A robot hand's thumb swings on an upright 4 mm shaft, held at each end of the carrier's hub by one of these supports, 800 a year. Take the shaft's axis and the hub's end face as datum.

The shaft runs in a bronze bush 6 mm outside and 5 mm long, including a flange 8 mm across and 0.8 mm thick. The flange faces the hub, whose end is 7 mm across, with 0.04 mm of play.

The support stands on a flat face of the aluminium frame, 14 mm from the axis. The frame is 10 mm thick there, with 4 mm left under sunk screw heads, and can be reached only from behind. You have 5.3 mm along the shaft from the hub's face and 7 mm to each side of the axis. Only at the lower support does the palm cover slant in on one side: it is 4.7 mm from the axis at the far end of that room, and 0.7 mm more for each millimetre toward the hub.

A full grip pulls the shaft with up to 500 N, as much as 35° off the straight line away from the frame. Both supports must line up without adjustment, also after a repair.

Fastening is the hard part: everything enters the foot from behind, in 5.3 mm of thickness. I make the block 5.2 mm thick and 11 mm wide, with a round head, milled from 6061.

Two M2.5 threads, 5 mm deep, stand 3.2 mm to either side of the middle, with at least 0.95 mm of metal round each. At 35° the pull is 410 N and the side force 287 N. Tipping about the foot's edge, the far screw takes (410 × 5.5 + 287 × 14) × 8.7 / (8.7² + 2.3²) = 670 N, or 200 MPa on 3.39 mm².

A 2 mm dowel, pressed 5 mm deep between the screws, fixes the place sideways, so the blocks return to line after a repair.

The 6 mm bore leaves 2.5 mm of wall. An 8.2 mm counterbore, 0.84 mm deep, sinks the flange 0.04 mm below the hub's face. The outer face has a 1.5 mm bevel, which clears the slanted cover by 0.3 mm and leaves 1 mm of wall round the bore at that face.

The model, in OpenSCAD:

```openscad
// Bearing block. z = 0 is the face toward the carrier.

$fn = 96;
eps = 0.01;

PITCH = 0.45;  // M2.5
SWING_AT = [28, -12];
SWING_PLAY = 0.04;
SWING_BUSH_D = 6;
SWING_FLANGE_D = 8;
SWING_FLANGE_T = 0.8;
BLOCK_W = 11;
BLOCK_T = 5.2;
BLOCK_BEVEL = 1.5;
BLOCK_SCREW_X = 3.2;
BLOCK_TAP = 5;
BLOCK_DOWEL_D = 2;
BLOCK_DOWEL_IN = 5;
BLOCK_DOWEL_PILOT = [1.8, 5.6];
RAIL_Y = [2, 12];

foot = RAIL_Y[0] - SWING_AT[1];

// A hole from the origin along +z, with a drill point if asked.
module bore(d, depth, point = false) {
    rotate_extrude()
        polygon([
            [0, -eps],
            [d / 2, -eps],
            [d / 2, depth],
            [0, depth + (point ? 0.3 * d : 0)]
        ]);
}

module tapped(thread, depth) {
    // Diameter and depth of the hole under a blind thread.
    bore(thread - PITCH, depth + 1.6 * PITCH, point = true);
    bore(thread, depth);
}

// Half the block's width over its height, bevelled at the bottom.
module half_section() {
    polygon([
        [0, -BLOCK_T],
        [BLOCK_W / 2 - BLOCK_BEVEL, -BLOCK_T],
        [BLOCK_W / 2, -BLOCK_T + BLOCK_BEVEL],
        [BLOCK_W / 2, 0],
        [0, 0]
    ]);
}

module block_body() {
    hull() {
        rotate_extrude() half_section();
        translate([0, foot, 0])
            rotate([90, 0, 0])
                linear_extrude(foot) {
                    half_section();
                    mirror([1, 0]) half_section();
                }
    }
}

difference() {
    block_body();

    translate([0, 0, -BLOCK_T - eps])
        cylinder(d = SWING_BUSH_D, h = BLOCK_T + 2 * eps);
    rotate([180, 0, 0])
        bore(SWING_FLANGE_D + 0.2, SWING_FLANGE_T + SWING_PLAY);

    translate([0, foot, -BLOCK_T / 2])
        rotate([90, 0, 0]) {
            for (x = [-BLOCK_SCREW_X, BLOCK_SCREW_X])
                translate([x, 0, 0]) tapped(2.5, BLOCK_TAP);
            bore(BLOCK_DOWEL_D, BLOCK_DOWEL_IN);
            bore(BLOCK_DOWEL_PILOT[0], BLOCK_DOWEL_PILOT[1], point = true);
        }
}
```
